Top joint of a 22 g flyer's tail, which is also its landing stand. It tilts ±20° about a stepper's axis. Datum: where the four stays' axes meet; x sideways, y aft, z up, mm.

- Stays: four 0.6 rods, 45° down, along ±x and ±y, starting 1.6 from the datum. Keel: 1.0 rod, vertical, top at z −0.2.
- Stepper: axis along y at x 2.4, z 5.1. Its 5.0 nose starts at y 4.0 and runs aft; the 2.0 shaft runs forward.
- Slip sleeve on the shaft: silicone, 3.2 outside, y 1.7 to 3.7. It should slip at about 8 mN·m.
- Bracket: front wall y −1.55 to 1.55, with a notch whose flanks stop a tongue 1.8 wide at ±20°. In the notch stands a boss of 2.2 radius, which carries the shaft's front end. Behind the wall there's a 3.6 radius round the stepper's axis, as far as the bracket's ring at y 7.2.

A one-foot landing must load nose and notch, not the gears. Ten a year.

Rods at five angles and an offset bearing make this a printed shape: PA12 from powder, with the rod sockets drilled and the bearing bores reamed.

A cup of 5.03 mm bore, 3.2 mm deep, turns on the stepper's nose, so landing forces go into the motor's body and not its shaft. In front of the cup, a 3.0 mm bore squeezes the 3.2 mm sleeve by 0.2 mm. That grip sets the slip torque, which has to be tested.

A spine 1.8 mm wide leads down through the bracket's notch and meets its flanks at 20°. It is cut away round the shaft's front end. The hub keeps 0.15 mm from the wall in front and 0.3 mm from the ring behind. Faces left as printed need 0.3 mm, so the hub's front face is spot-faced round the 3.0 mm bore until it clears the wall by 0.15 mm.

Below, a small cone takes the rods: 1.6 mm of each stay and 2.8 mm of the keel. Its lower faces stand square to the stays, so the drill starts without wandering.

CAD program (FreeCAD, mm):

```python
"""Tail hub. A cup on the stepper's nose, shut in behind the bracket's wall; a spine that swings in the wall's notch; and a small cone that takes keel and stays. The origin is where the stays' axes meet."""

from math import cos, radians, sin, sqrt

import FreeCAD as App
import Part
from FreeCAD import Vector

PLAY = 0.05  # glue gaps, on the diameter
AS_PRINTED = 0.3  # the least gap that a sintered face leaves unmachined
WALL = 0.8
LEAD_IN, FINE_LEAD_IN, FINE_BORE = 0.3, 0.15, 2.5  # a bore under 2.5 would take the fine one; the rod sockets have none
MAST_D = 1.5
ROD_D = 1.0
FIN_ROD_D = 0.6
SLEEVE_D = MAST_D + 2 * WALL
STEPPER_NOSE_D, STEPPER_NOSE_L = 5, 4
STEPPER_SHAFT_D = 2
TAIL_AT = (2.4, 60.2)
BRACKET_WALL = SLEEVE_D / 2
CUP_BORE, CUP_D = STEPPER_NOSE_D + 0.03, STEPPER_NOSE_D + 2 * WALL
SPINE_W, NOTCH_R = 1.8, STEPPER_SHAFT_D / 2 + 1.2
CLUTCH_BORE = 3
CLUTCH_L = 2
TAIL_HUB_Y = BRACKET_WALL + AS_PRINTED / 2
TAIL_CUP_FLOOR = TAIL_HUB_Y + CLUTCH_L
TAIL_NOSE_Y = TAIL_CUP_FLOOR + AS_PRINTED
RING_FACE = TAIL_NOSE_Y + STEPPER_NOSE_L - WALL
TAIL_CUP_Y = RING_FACE - AS_PRINTED
FIN, BASE_Z = 54, 1.1
APEX_Z = BASE_Z + FIN
APEX_L, APEX_SKIN, APEX_FOOT = 3.2, 0.85, 3  # the cone at the apex: along a stay, over a stay's axis, and down the keel
STAY_START = 1.6
KEEL_TOP = 54.9

X, Y, Z = Vector(1, 0, 0), Vector(0, 1, 0), Vector(0, 0, 1)


def bar(width, a, b, start, end):
    """A round-ended bar between a pair of points in the XZ plane, from start to end along Y."""
    a, b = a + Y * start, b + Y * start
    along = (b - a).normalize() * (width / 2)
    side = Vector(-along.z, 0, along.x)
    outline = Part.Wire([
        Part.LineSegment(a + side, b + side).toShape(),
        Part.Arc(b + side, b + along, b - side).toShape(),
        Part.LineSegment(b - side, a - side).toShape(),
        Part.Arc(a - side, a - along, a + side).toShape(),
    ])
    return Part.Face(outline).extrude(Y * (end - start))


def lead_in(diameter):
    return FINE_LEAD_IN if diameter < FINE_BORE else LEAD_IN


def mouth(diameter, at, way):
    """The lead-in of a bore that opens at a point, toward the given way."""
    size = lead_in(diameter)
    return Part.makeCone(diameter / 2, diameter / 2 + size, size, at - way * size, way)


TAIL_SHAFT = Vector(TAIL_AT[0], 0, TAIL_AT[1] - APEX_Z)


def on_shaft(radius, start, end):
    """A cylinder on the tail shaft's axis, from start to end along Y."""
    return Part.makeCylinder(radius, end - start, TAIL_SHAFT + Y * start, Y)


stays = [Vector(cos(radians(turn)), sin(radians(turn)), -1).normalize() for turn in (0, 90, 180, 270)]
rim_r, rim_z = (APEX_L + APEX_SKIN) / sqrt(2), (APEX_SKIN - APEX_L) / sqrt(2)

foot = Part.makeCone(APEX_L * sqrt(2) - APEX_FOOT, rim_r, rim_z + APEX_FOOT, Z * -APEX_FOOT)
apex = Part.makeCone(rim_r, 0, APEX_SKIN * sqrt(2) - rim_z, Z * rim_z)
hub = foot.fuse(apex)

spine = bar(SPINE_W, Vector(), TAIL_SHAFT, -SPINE_W / 2, TAIL_HUB_Y)
spine = spine.cut(on_shaft(NOTCH_R + AS_PRINTED, -SPINE_W / 2 - 1, TAIL_HUB_Y + 1))

for piece in (
    spine,
    bar(SPINE_W, Vector(), TAIL_SHAFT, TAIL_HUB_Y, TAIL_CUP_FLOOR),
    on_shaft(CUP_D / 2, TAIL_CUP_FLOOR - WALL, TAIL_CUP_Y),
    on_shaft(CLUTCH_BORE / 2 + WALL, TAIL_HUB_Y, TAIL_CUP_Y),
):
    hub = hub.fuse(piece).removeSplitter()

cuts = [
    on_shaft(CUP_BORE / 2, TAIL_CUP_FLOOR, TAIL_CUP_Y),
    on_shaft(CLUTCH_BORE / 2, TAIL_HUB_Y, TAIL_CUP_Y),
    mouth(CUP_BORE, TAIL_SHAFT + Y * TAIL_CUP_Y, Y),
    mouth(CLUTCH_BORE, TAIL_SHAFT + Y * TAIL_HUB_Y, Y * -1),
]
for stay in stays:
    cuts.append(Part.makeCylinder((FIN_ROD_D + PLAY) / 2, APEX_L, stay * STAY_START, stay))
cuts.append(Part.makeCylinder((ROD_D + PLAY) / 2, APEX_FOOT, Z * (KEEL_TOP - APEX_Z), Z * -1))
for tool in cuts:
    hub = hub.cut(tool)

result = hub.removeSplitter()
Part.show(result)
```
